A hinged table leaf rests on a leg that swings out beneath it. Design the piece under the leaf that locates the leg and keeps it there until the leaf is lifted.

Datum: the leg's axis when open, on the leaf's underside. The leg's head is 44 mm square and arrives square to your piece, travelling almost straight. A nylon pad, 40 mm across and 5 mm thick, sits on the head; with the leaf level its face is 0.5 mm below the underside. The leaf presses down with 36 N there. By hand it can rise 22 mm at most, and the leg should come free by 15 mm. The leg must never overshoot, even with the leaf right up.

Sometimes the leaf will already be down when the leg arrives; the leg should then push its way in with less than 30 N. The leaf is 18 mm plywood, and you may cut up to 6 mm into it. It's out of sight. 4,000 a year.

One beech block does three jobs: ramp, notch and stop. It is 156 mm long and 36 mm wide, with its base let 4.5 mm into the leaf so that wood takes the thrust as well as glue.

- **Notch:** 46 mm wide, 1 mm clear each side of the leg. Its floor stands 0.5 mm proud of the leaf and rests on the pad. The lip hangs 12 mm below the floor, past the pad and 7 mm down the wooden head, so it clears within the 15 mm lift.
- **Stop:** 25 mm thick and 35 mm below the floor. With the leaf raised 22 mm, it still covers 8 mm of the wooden head.
- **Ramp:** rises 13 mm in 75 mm, 10 degrees. With friction of 0.3 the push is 36 x tan 27° = 18 N. Its tip lies 0.5 mm below the leaf's surface, so the pad cannot catch on it.

The profile is the same right across, so it is milled from crosscut strip in one set-up.

CAD program (FreeCAD, mm):

```python
"""Catch, drawn upside down: the origin is on the open leg's axis, 4.5 mm up inside the leaf, and +Z points down to the floor.

The leg arrives from +X.
"""

import FreeCAD as App
import Part
from FreeCAD import Vector

LEG_W = 44
HEADROOM = 0.5
CATCH_W, NOTCH, STOP_L, STOP_H = 36, LEG_W + 2, 25, 40
LIP_L, LIP_H, RAMP_L, RAMP_END = 10, 17, 75, 4
LET_IN = 4.5
NOTCH_FLOOR = LET_IN + HEADROOM
CATCH_BACK, CATCH_LIP = -NOTCH / 2 - STOP_L, NOTCH / 2 + LIP_L
CATCH_TIP = CATCH_LIP + RAMP_L

profile = [
    (CATCH_BACK, 0), (CATCH_TIP, 0), (CATCH_TIP, RAMP_END), (CATCH_LIP, LIP_H), (NOTCH / 2, LIP_H),
    (NOTCH / 2, NOTCH_FLOOR), (-NOTCH / 2, NOTCH_FLOOR), (-NOTCH / 2, STOP_H), (CATCH_BACK, STOP_H),
]
points = [Vector(x, -CATCH_W / 2, z) for x, z in profile]
result = Part.Face(Part.makePolygon(points + points[:1])).extrude(Vector(0, CATCH_W, 0))

Part.show(result)
```
